A knee servo sits in a U-shaped bracket on top of a robot's shin, its top leaning 18° inward, and its lower end needs a seat. From the middle of the bracket's floor, the servo's end face is centred 8.5 mm up and 0.9 mm outward. The servo is 28.5 mm wide across the lean, with 2 mm bevels on its corners. The floor is 32 mm long and 34.4 mm wide between the cheeks, and carries four screw heads on 18 x 18 mm, each 5.7 mm across and 1.65 mm high. Screws through the cheeks, 11 mm to each side of the servo's middle, hold the servo, but with 0.2 mm of play around them, and the foot, whose sole reaches 68 mm outward of the floor's middle, pushes up with as much as 22.5 N. Make thirty a year.

Play around the cheek screws would let the servo shift under each step, so the seat has to take the push and set the position. A wedge-shaped block fills the space between floor and servo.

Its upper side slopes at 18° and rises 2 mm at both edges, against the servo's bevelled corners. Those bevels centre the servo on the block without any added feature. The block itself can slide 0.25 mm each way before its pockets meet the screw heads, so along the floor, and against tilting, only tight cheek screws hold the servo still. The block is 30 mm long and 28 mm wide, so it drops in freely between the cheeks and is then shut in by the servo.

The foot pushes outward of the seat, so the servo bears on the seat's outward edge and pulls on the inward cheek screws. With the whole push at the sole's tip, 79 mm from those screws, the edge takes 22.5 x 79 / 23.3 = 76 N. On a strip 2 mm wide and 28 mm long that is 1.4 MPa, which is little for PETG. The sloped shape suits a filament printer, so I print it in PETG on its flat floor. Four pockets, 6.2 mm across and 2 mm deep, clear the screw heads. They are narrow enough to be bridged without supports, and about 2.7 mm of material remains over them at the low side.

The part in OpenSCAD (millimetres):

```openscad
// Knee saddle. The origin is under the middle of the bracket's 2 mm floor, so the block stands on y = 2; x runs outward, y up.

$fn = 96;
eps = 0.01;

SHEET = 2;
SERVO_L = 46.5;
SERVO_W = 28.5;
SERVO_NOSE = 11.25;
SERVO_CORNER = 2;
SERVO_TAIL = SERVO_L - SERVO_NOSE;
CRANK = 18;
SHIN_X = 10;
SHIN_TOP = 44;
SHIN_HOLES = [18, 18];
SADDLE_L = 30;  // seats the knee servo's end, between the cheeks
SADDLE_W = 28;
SADDLE_POCKET = [6.2, 2];  // diameter, depth

// The four corners of a hole pattern dx by dy about the origin.
module grid(dx, dy) {
    for (i = [-1, 1], j = [-1, 1])
        translate([i * dx / 2, j * dy / 2])
            children();
}

// In the shank's frame: origin on the knee, x outward, y up
module servo_on_shin() {
    translate([-SHIN_X, SHIN_TOP])
        rotate(90 + CRANK)
            children();
}

module servo_outline() {
    translate([SERVO_NOSE - SERVO_L / 2, 0])
        hull() {
            square([SERVO_L, SERVO_W - 2 * SERVO_CORNER], center = true);
            square([SERVO_L - 2 * SERVO_CORNER, SERVO_W], center = true);
        }
}

// Sits on the bracket's floor, with pockets over the shin screws' heads; the knee servo stops in it, centred by its own bevelled corners
module saddle() {
    difference() {
        linear_extrude(height = SADDLE_W, center = true)
            difference() {
                translate([-SADDLE_L / 2, SHEET])
                    square([SADDLE_L, SHIN_TOP]);
                servo_on_shin() {
                    servo_outline();
                    translate([SERVO_CORNER - SERVO_TAIL, -SERVO_L])
                        square([SERVO_L, 2 * SERVO_L]);
                }
            }
        translate([0, SHEET - eps, 0])
            rotate([-90, 0, 0])
                grid(SHIN_HOLES[0], SHIN_HOLES[1])
                    cylinder(d = SADDLE_POCKET[0], h = SADDLE_POCKET[1] + eps);
    }
}

saddle();
```
